A 1 L glass reagent bottle, 96 to 102 mm across, stands on a titrator's deck with a tall burette on its neck, about 2.1 kg in all, and needs a holder that keeps it from sliding or tipping when it is knocked. From the bottle's axis and the deck, three 2.9 mm screws come up from below, to 6.5 mm above the deck, at a radius of 56.4 mm, 120 degrees apart with one toward the right; at front and rear a leaf spring must stand with its lower edge 15 mm up and its middle 58 mm out, held by a 20 mm wide clip. Each clip's slot runs from 59.1 to 61.7 mm radius, its saddle lies 32 mm up, and its outer leg has a catch pocket 8.4 mm wide, 10.9 to 14.1 mm up. The instrument's widest point lies 66 mm to the left of the axis, reagent may drip, and 2,000 are made a year.

Reagent drips, and the holder is a simple cup: polypropylene, injection moulded, suits both.

The cup is 124 mm across and 34 mm high with a 2.5 mm floor. Its wall leans 0.6 degrees on each face and is 2.5 mm thick at the clips' saddle, 0.05 mm clear of their slot on each side. The springs take up the difference between bottles, so the cup itself needn't fit either.

At front and rear the rim is notched 2 mm deep and 20.4 mm wide, which seats a clip at 32 mm and stops it sliding round. An 8 mm wide barb below stands 0.6 mm out and catches the clip's pocket. A rib inside, its top 15 mm above the deck, carries the spring.

Three 6.4 mm posts take the screws. They reach in to a radius of 53.2 mm, so the largest bottle clears them by 2 mm. The barbs are undercuts and need two slides.

CAD program (FreeCAD, mm):

```python
"""Bottle holder."""

import math
import FreeCAD as App
import Part
from FreeCAD import Vector

DRAFT = 1
FINE_DRAFT = 0.6  # the cup's wall and the springs' ribs
PILOT_29 = 2.3
HOLDER_D, HOLDER_H, HOLDER_FLOOR = 124, 34, 2.5
HOLDER_SCREWS, HOLDER_SCREW_R = (0, 120, 240), 56.4
CLIP_W = 20
CLIP_NOTCH = 2
BARB_W, BARB_H, BARB_LOW, BARB_TOP = 8, 0.6, 11, 14  # the clip's long outer leg springs over a barb on the holder's wall
LEAF_Y = 58
LEAF_Z = 15


def tan(degrees):
    return math.tan(math.radians(degrees))


def polar(radius, degrees):
    return radius * math.cos(math.radians(degrees)), radius * math.sin(math.radians(degrees))


def post(d, root, tip, draft=0, at=(0, 0)):
    """A round boss or hole that is d across at the height root and narrows toward tip."""
    base = Vector(at[0], at[1], root)
    if not draft:
        return Part.makeCylinder(d / 2, tip - root, base)
    return Part.makeCone(d / 2, d / 2 - (tip - root) * tan(draft), tip - root, base)


def rib(wide, long, root, tip, draft, at):
    """A block that is wide x long at the height root and narrows toward tip."""
    x, y, inset = wide / 2, long / 2, (tip - root) * tan(draft)
    block = Part.makeWedge(-x, root, -y, -y + inset, -x + inset, x, tip, y, y - inset, x - inset)
    block.rotate(Vector(0, 0, 0), Vector(1, 0, 0), 90)  # makeWedge narrows along y
    block.translate(Vector(at[0], at[1], 0))
    return block


def rectangle(wide, long, z):
    x, y = wide / 2, long / 2
    return Part.makePolygon([Vector(-x, -y, z), Vector(x, -y, z), Vector(x, y, z), Vector(-x, y, z), Vector(-x, -y, z)])


def holder_wall(z):
    """Inner and outer radius of the bottle holder at that height."""
    return HOLDER_D / 2 - 3.2 + z * tan(FINE_DRAFT), HOLDER_D / 2 - z * tan(FINE_DRAFT)


def clip_barbs():
    """On the holder's wall on -y and +y, with their ramps on top."""
    wall = holder_wall(BARB_LOW)[1]
    corners = [
        (wall - 0.5, BARB_LOW),
        (wall + BARB_H, BARB_LOW),
        (wall + BARB_H, BARB_LOW + 0.6),
        (wall - 0.05, BARB_TOP),
        (wall - 0.5, BARB_TOP),
    ]
    profile = Part.makePolygon([Vector(r, 0, z) for r, z in corners + corners[:1]])
    ring = Part.Face(profile).revolve(Vector(0, 0, 0), Vector(0, 0, 1), 360)
    strip = Part.makeBox(BARB_W, 200, BARB_TOP - BARB_LOW + 2, Vector(-BARB_W / 2, -100, BARB_LOW - 1))
    return ring.common(strip).Solids


holder = post(HOLDER_D, 0, HOLDER_H, FINE_DRAFT)
holder = holder.cut(post(2 * holder_wall(HOLDER_FLOOR)[0], HOLDER_FLOOR, HOLDER_H, -FINE_DRAFT))
rim = [e for e in holder.Edges if e.BoundBox.ZMin > HOLDER_H - 0.01]
holder = holder.makeFillet(0.8, rim)

bosses = [post(6.4, HOLDER_FLOOR, 9.5, DRAFT, polar(HOLDER_SCREW_R, angle)) for angle in HOLDER_SCREWS]
pilots = [post(PILOT_29, 0, 7.5, at=polar(HOLDER_SCREW_R, angle)) for angle in HOLDER_SCREWS]

# the leaf springs stand on these ribs
ribs = [rib(1.8, 4, HOLDER_FLOOR, LEAF_Z, FINE_DRAFT, (0, s * (LEAF_Y + 0.5))) for s in (-1, 1)]

holder = holder.multiFuse(bosses + ribs + clip_barbs()).removeSplitter()
for pilot in pilots:
    holder = holder.cut(pilot)

# the clip's notch across the rim, wider toward the top
notch_low, notch_top = HOLDER_H - CLIP_NOTCH, HOLDER_H + 1
spread = 2 * (notch_top - notch_low) * tan(DRAFT)
notch = Part.makeLoft([
    rectangle(CLIP_W + 0.4, HOLDER_D + 4, notch_low),
    rectangle(CLIP_W + 0.4 + spread, HOLDER_D + 4 + spread, notch_top),
], True, True)
holder = holder.cut(notch)

result = holder
Part.show(result)
```
